A hand-cranked screw moves a circuit breaker in and out of its cradle, and this block takes the screw's thrust of 2.4 kN in both directions. The screw's axis runs 20 mm above a 3 mm steel floor pan. Its 14 mm journal turns in a bought flanged bush, 16 mm outside, 12 mm long over its 22 mm flange, and a thrust washer of 26 mm bears on the opposite face. 3,000 are needed a year, for an indoor cubicle.

Thrust acts 20 mm above the pan, so the block is really a short cantilever: 2,400 N x 20 mm = 48 N m at its foot. A foot 40 mm wide and 12 mm thick has a section modulus of 960 mm³ and sees 50 MPa, well within mild steel.

That makes it a piece of 40 x 12 flat bar sawn 35 mm long, in S235 because it is welded to the pan. The 12 mm thickness also takes the bush, whose barrel reaches 11 mm in and so stays clear of the washer behind. The block stands 15 mm above the axis, enough to back the whole 26 mm washer. The only machining is the 16 mm bore, reamed for the bush's press fit.

The part in build123d (millimetres):

```python
"""Thrust block."""

import math
from build123d import *

O = (0, 0)
PLATE_T = 3  # cradle, breaker and mechanism plates
SOCKET_AT = (0, 23)
LEAD_D = 14
THRUST_Y = (50, 62)
THRUST_BLOCK_W = 40
PLANES = {"X": Plane.YZ, "Y": Plane.XZ, "Z": Plane.XY}
WAYS = {"X": Vector(1, 0, 0), "Y": Vector(0, 1, 0), "Z": Vector(0, 0, 1)}


def rect(u0, u1, v0, v1, r=0):
    with BuildSketch(mode=Mode.PRIVATE) as sketch:
        with Locations(((u0 + u1) / 2, (v0 + v1) / 2)):
            if r:
                RectangleRounded(abs(u1 - u0), abs(v1 - v0), r)
            else:
                Rectangle(abs(u1 - u0), abs(v1 - v0))
    return sketch.sketch


def discs(d, centres=(O,)):
    with BuildSketch(mode=Mode.PRIVATE) as sketch:
        with Locations(*centres):
            Circle(d / 2)
    return sketch.sketch


def pad(axis, start, end, sketches, draft=0, mode=Mode.ADD):
    """Extrudes sketches along an axis from start to end; with draft they narrow toward the end."""
    way = WAYS[axis] * math.copysign(1, end - start)
    place = Location(WAYS[axis] * start) * PLANES[axis].location
    faces = [face.moved(place) for sketch in (sketches if isinstance(sketches, list) else [sketches]) for face in sketch.faces()]
    extrude([face if face.normal_at().dot(way) > 0 else -face for face in faces], abs(end - start), dir=way, taper=draft, mode=mode)


def pocket(axis, start, end, sketches, draft=0):
    pad(axis, start, end, sketches, draft, Mode.SUBTRACT)


def holes(axis, start, end, d, centres=(O,), draft=0):
    pocket(axis, start, end, discs(d, centres), draft)


with BuildPart() as part:
    pad("Y", 0, THRUST_Y[1] - THRUST_Y[0], rect(-THRUST_BLOCK_W / 2, THRUST_BLOCK_W / 2, PLATE_T - SOCKET_AT[1], 15))
    holes("Y", 0, THRUST_Y[1] - THRUST_Y[0], LEAD_D + 2)

result = part.part
```
